- This part holds the servo that casts off a drone's parachute after landing.
- Datum: the servo's output axis, which runs across the aircraft; x aft, z up.
- The servo case passes through the part. It spans x = ±10 and z = −30 to +10. Its ears lie against one face, with M3 holes at x = ±5, z = 14.75 and −34.75.
- Below is the belly skin, its inside at z = −56.3 at x = −19, rising to −52.5 at x = 39.
- Behind is a bulkhead face at x = 39. Above, a metal seat's underside lies at z = 22.
- Both skin and bulkhead can be bonded to.
- The servo's stall torque is 2.3 N m. A landing at about 45 g adds 27 N.
- The servo's arm draws a push rod aft. At rest the rod's line passes 11.5 mm above the axis, nearly level, and 15 mm out from the face that the ears lie against.
- Need: 200 a year. It stays dry inside the body.

The servo needs a stiff upright plate, bonded along two edges. I cut it by laser from 6 mm plywood, which glues well to both skin and bulkhead.

It stands on the belly and ends against the bulkhead, so two edges at right angles hold it. The lower edge follows the skin with 0.12 mm left for glue. The top runs up to the seat at z = 22, leaving nearly 12 mm of wood above the opening.

The opening is 20.5 × 40.5 mm, a quarter millimetre clear all round the case. The ears' four holes are 3.4 mm, for through screws and nuts, since threads in thin plywood would pull out. At stall the push rod pulls the servo forward with 2.3/0.0115 = 200 N. Its line lies 46.25 mm above the lower ear row, and the rows are 49.5 mm apart, so the upper pair of screws takes 200 × 46.25/49.5 = 187 N and the lower pair 13 N. The front edge is 19 mm ahead of the axis, leaving an 8.75 mm strip beside the opening; most of the wood lies behind, toward the bulkhead.

Sideways, a stalled servo sets the web's thickness. The rod would run 16.5 mm beside the middle of a 3 mm web, and bend it about an upright axis with 200 × 0.0165 = 3.3 N m. The 36 mm of wood above and below the opening would then see up to 3300/(36 × 3²/6) = 61 MPa, about where birch plywood breaks even along its face grain, and a bare 3 mm glued edge would peel sooner. So the web is 6 mm thick, the added 3 mm on the side away from the ears, with a 5 mm fillet of thickened epoxy on both sides of both glued edges. The moment is then 200 × 0.018 = 3.6 N m, which gives 3600/(36 × 6²/6) = 17 MPa in the wood and 1.1 MPa in the bond to the bulkhead. The screws are M3 × 16, put in from the side away from the ears; they end 10 mm out from the ears' face, clear of the rod.

The model, in CadQuery:

```python
"""Servo web, drawn flat: x aft, y up, the middle of its thickness at z = 0. The servo's output axis, the brief's datum, lies at (492, 338).
In the skin's functions, y runs across the aircraft and z up."""

import functools
import math
import cadquery as cq

HALF_SPAN = 1600
BOND = 0.2  # glue line under the skins
EDGE_BOND = 0.12  # and at a plate's edge, where it is narrowest
STATION = 80
ROWS = [
    (190, 821, 350, 328, 71, 62),
    (201, 819, 347, 326, 70, 61),
    (214, 812, 343, 323, 68, 56),
    (230, 796, 338, 320, 64, 48),
    (250, 773, 332, 316, 60, 40),
    (274, 744, 325, 311, 52, 33),
    (302, 712, 318, 306, 44, 28),
    (331, 690, 311, 301, 37, 23),
    (361, 685, 305, 296, 31, 20),
    (392, 691, 300, 292, 26, 17),
    (424, 708, 295, 289, 23, 15),
    (456, 730, 291, 286, 21, 14),
]
TAPER = (32, 22, -3.8, -2.5, -1.6, -0.9)  # change from station to station further out
RAKE_Y, RAKE_BLEND = 1340, 40  # the leading edge sweeps back more from here on
RAKE = (69, 0, 6, 0, -1.5, -1.5)  # what that adds at the tip
REFLEX, REFLEX_FROM = 0.015, 0.6  # shares of the chord
UP, DOWN = 1, -1
PLY = 3
WEB_THICK = 2 * PLY  # the push rod pulls beside the web and bends it sideways
MAIN_X = 532.5
SEAT_Z = (360, 372)
CHEEK_Y = 4.3
BIG_SERVO_X = 492
BIG_SERVO_Z = 338
BIG_SERVO_CASE, BIG_SERVO_EARS = (-30, 10), [(x, y) for x in (-34.75, 14.75) for y in (-5, 5)]
BIG_SERVO_RISE = 15  # from the ears' underside to the middle of the arm


@functools.cache
def row(y):
    """Nose x, tail x, nose z, tail z and the two heights at y: a cubic B-spline on ROWS, with the tip's rake."""
    k, t = divmod(abs(y) / STATION, 1)
    last = len(ROWS) - 1
    near = [ROWS[abs(i)] if abs(i) <= last else [v + d * (i - last) for v, d in zip(ROWS[last], TAPER)] for i in range(int(k) - 1, int(k) + 3)]
    weights = ((1 - t) ** 3, 3 * t ** 3 - 6 * t * t + 4, -3 * t ** 3 + 3 * t * t + 3 * t + 1, t ** 3)
    past = abs(y) - RAKE_Y
    ramp = past if past > RAKE_BLEND else max(past + RAKE_BLEND, 0) ** 2 / (4 * RAKE_BLEND)
    return [sum(w * r[c] for w, r in zip(weights, near)) / 6 + RAKE[c] * ramp / (HALF_SPAN - RAKE_Y) for c in range(6)]


def inside(x, y, side):
    """z of the upper or lower skin's inside. NACA four-digit thickness about the chord; the two skins part by a glue line."""
    nose, tail, nose_z, tail_z, above, below = row(y)
    u = max((x - nose) / (tail - nose), 0)
    full = 2.969 * math.sqrt(u) - 1.26 * u - 3.516 * u ** 2 + 2.843 * u ** 3 - 1.036 * u ** 4
    reflex = REFLEX * (tail - nose) * (max(u - REFLEX_FROM, 0) / (1 - REFLEX_FROM)) ** 2
    return nose_z + (tail_z - nose_z) * u + reflex + side * ((above if side == UP else below) * full + BOND / 4)


def slopes(x, y, side):
    return [(inside(x + dx, y + dy, side) - inside(x - dx, y - dy, side)) / 0.02 for dx, dy in ((0.01, 0), (0, 0.01))]


def surface(x, y, side, out=0.0):
    """z of the surface that lies so far outside the skin's inside (negative: inside it)."""
    return inside(x, y, side) + side * out * math.hypot(1, *slopes(x, y, side))


def steps(a, b, count):
    return [a + (b - a) * k / count for k in range(count + 1)]


def about(middle, width):
    return middle - width / 2, middle + width / 2


def standing_web(y, xs, top, count=6, thick=PLY):
    floor = [(x, max(surface(x, y + w, DOWN, -EDGE_BOND) for w in about(0, thick))) for x in steps(*xs, count)]
    return (
        cq.Workplane("XY")
        .spline(floor, parameters=list(range(len(floor))))
        .lineTo(xs[1], top)
        .lineTo(xs[0], top)
        .close()
    )


SERVO_WEB_Y = CHEEK_Y + BIG_SERVO_RISE + WEB_THICK / 2

outline = (
    standing_web(SERVO_WEB_Y, (BIG_SERVO_X - 19, MAIN_X - PLY / 2), SEAT_Z[0], thick=WEB_THICK)
    .moveTo(BIG_SERVO_X, BIG_SERVO_Z + sum(BIG_SERVO_CASE) / 2)
    .rect(20.5, BIG_SERVO_CASE[1] - BIG_SERVO_CASE[0] + 2 * 0.25)
    .pushPoints([(BIG_SERVO_X + y, BIG_SERVO_Z + x) for x, y in BIG_SERVO_EARS])
    .circle(3.4 / 2)
)

result = outline.extrude(WEB_THICK / 2, both=True)  # its glued edges get 5 mm epoxy fillets on both sides
```
